In each pod of a toy quadcopter a small motor drives the rotor through one pair of gears. This part holds both shafts. In mm from the rotor's axis: x outward, y across, z from the floor.
- Gears: 12 between centres; 0.1 more costs a fifth of the tooth contact
- Motor: can Ø7 x 20 at x=-12, lower face z=6.5, shaft down with a Ø4.1 pinion already on it; up to 100 °C; must be changeable by hand
- Rotor shaft: Ø1.96, in two bronze bushes 2 x 4 x 2.5, outer faces at z=5.3 and 32.7
- Lift: 0.5 N upward on the lower bush
- Lower shell: posts end at z=5.5, with Ø1.9 holes at y=±12.8
- Upper shell: Ø5.75 hole on the axis, z=31.1 to 32.5
- Room: radius 14.6 round the axis, and 8 either side of the motor
- 400,000 a year

Both seats go into one moulding, so the gear centres depend on no other moulding. Glass-filled nylon keeps its grip on a motor at 100 °C.

The motor stands 8 mm deep in a sleeve bored to 6.91 mm. A 1 mm slit on the side away from the rotor lets the sleeve spring open, so a motor can be pushed in and pulled out. The bore's centre is set 0.045 mm toward the rotor. The can then rests on the wall nearest the gears, which puts it at 12 mm. A 4.6 mm hole in the floor passes the pinion.

The bushes press into 3.96 mm seats at the ends of a tube, 25 mm apart between their middles, and stand 0.2 mm proud. Lift pushes the lower one against its step.

Fins on both sides of the tube stiffen it and end at z=31.1 as shoulders under the upper shell. Below, two 1.8 mm pegs stand in the posts and take the torque.

The model, in CadQuery:

```python
"""Motor holder."""

import math
import cadquery as cq

SKIN = 0.9
WALL = 1
DRAFT = 0.6
TOWER_TOP = 32
MODULE = 0.3
PINION_TEETH = 11
GEAR_TEETH = 69
MOTOR_X = -MODULE * (PINION_TEETH + GEAR_TEETH) / 2
MOTOR_D = 7
MOTOR_Z = 6.5
PRESS = 0.04
MOTOR_PRESS = 0.09
SEAT, CRUSH_RIB = 2.8, 0.6  # length of a seat without draft; width of the ribs that carry it on
PINION_WAY = 4.6
BUSH_D = 4
BUSH_L = 2.5
BUSH_PROUD = 0.2
HOLDER_Z, HOLDER_TOP, TUBE_D, TUBE_BORE, SLEEVE_D, SLEEVE_TOP, SLEEVE_SLIT = MOTOR_Z - WALL, 32.5, 6.1, 3.6, 9, 14.5, 1
PEG_Y, PEG_D, PEG_L, EAR_W, FIN_R, FIN_T, FIN_KNEE = 12.8, 1.8, 2.5, 3.2, 3.5, 0.8, 12
LEAN = math.tan(math.radians(DRAFT))


def cone(bottom, top, height, z):
    """An upright cone on the z axis, by its radii, standing at z."""
    return cq.Workplane(obj=cq.Solid.makeCone(bottom, top, height, cq.Vector(0, 0, z)))


def post(d, root, tip):
    """A round boss or core pin with draft, d across at its tip."""
    return cone(d / 2 + LEAN * (tip - root), d / 2, tip - root, root)


def rib(length, width, root, tip):
    """A rib with draft, length by width at its tip."""
    grow = 2 * LEAN * abs(tip - root)
    return (
        cq.Workplane("XY", origin=(0, 0, tip))
        .rect(length, width)
        .workplane(offset=root - tip)
        .rect(length + grow, width + grow)
        .loft(ruled=True)
    )


def ribbed_seat(d, mouth, floor, seat):
    """A deep bore that grips: straight at its floor, with draft beyond that, where four straight ribs keep its size. It has a lead-in."""
    depth = mouth - floor
    bore = cone(d / 2 + 0.05, d / 2 + 0.05 + LEAN * (depth - seat), depth - seat, floor + seat)
    bar = cq.Workplane("XY").box(2 * d, CRUSH_RIB, 2 * mouth, centered=(True, True, False))
    for angle in (45, 135):
        bore = bore.cut(bar.rotate((0, 0, 0), (0, 0, 1), angle))
    return (
        bore
        .union(cq.Workplane("XY", origin=(0, 0, floor)).circle(d / 2).extrude(depth))
        .union(cone(d / 2 - 0.1, d / 2 + 0.35, 0.5, mouth - 0.5))
    )


shoulder, seat, middle = TOWER_TOP - SKIN, BUSH_L - BUSH_PROUD, (HOLDER_Z + HOLDER_TOP) / 2
motor_seat = ribbed_seat(MOTOR_D - MOTOR_PRESS, SLEEVE_TOP, MOTOR_Z, SEAT)

edge = [(PEG_Y - 0.5, MOTOR_Z), (PEG_Y - 0.6, MOTOR_Z + 0.8), (FIN_R + 0.3, FIN_KNEE), (FIN_R, shoulder)]
fins = rib(FIN_T, 2 * PEG_Y, MOTOR_Z, shoulder).intersect(
    cq.Workplane("YZ")
    .polyline(edge + [(-y, z) for y, z in reversed(edge)])
    .close()
    .extrude(WALL, both=True)
)

pegs = (
    cq.Workplane("XY", origin=(0, 0, HOLDER_Z))
    .pushPoints([(0, PEG_Y), (0, -PEG_Y)])
    .circle(PEG_D / 2)
    .extrude(-PEG_L)
)

holder = (
    cq.Workplane("XY", origin=(0, 0, HOLDER_Z))
    .slot2D(2 * PEG_Y + EAR_W, EAR_W, 90)
    .extrude(WALL)
    .moveTo(MOTOR_X / 2, 0)
    .slot2D(-MOTOR_X + TUBE_D + 0.4, TUBE_D + 0.4)
    .extrude(WALL)
    .moveTo(MOTOR_X, 0)
    .circle(SLEEVE_D / 2 + 0.1)
    .extrude(WALL)
    .union(post(TUBE_D - 2 * LEAN * (HOLDER_TOP - MOTOR_Z), MOTOR_Z, HOLDER_TOP))
    .union(fins)
    .union(rib(-MOTOR_X / 2, FIN_T, MOTOR_Z, SLEEVE_TOP - 1).translate((MOTOR_X / 2 + 0.7, 0, 0)))
    .union(post(SLEEVE_D - 0.2, MOTOR_Z, SLEEVE_TOP).translate((MOTOR_X, 0, 0)))
    .union(pegs)
    .edges("<Z")
    .chamfer(0.3)
)

# seat of the 7 mm motor can; its wall toward the rotor sets the mesh, and the pinion passes its floor
motor_at = (MOTOR_X + MOTOR_PRESS / 2, 0, 0)
holder = holder.cut(motor_seat.translate(motor_at))
holder = holder.cut(cq.Workplane("XY", origin=motor_at).circle(PINION_WAY / 2).extrude(MOTOR_Z))

# slit through sleeve and floor, so that the seat springs open round the can
holder = holder.cut(rib(SLEEVE_D / 2, SLEEVE_SLIT, SLEEVE_TOP, HOLDER_Z).translate((MOTOR_X - MOTOR_D / 2, 0, 0)))

# seats of the two 4 mm bushes
grip = (BUSH_D - PRESS) / 2
low = [(0, HOLDER_Z), (grip + 0.2, HOLDER_Z), (grip, HOLDER_Z + 0.3), (grip, HOLDER_Z + seat), (TUBE_BORE / 2, HOLDER_Z + seat)]
waist = (TUBE_BORE / 2 - LEAN * (middle - HOLDER_Z), middle)
bush_bore = (
    cq.Workplane("XZ")
    .polyline(low + [waist] + [(r, 2 * middle - z) for r, z in reversed(low)])
    .close()
    .revolve(360, (0, 0, 0), (0, 1, 0))
)

result = holder.cut(bush_bore)
```
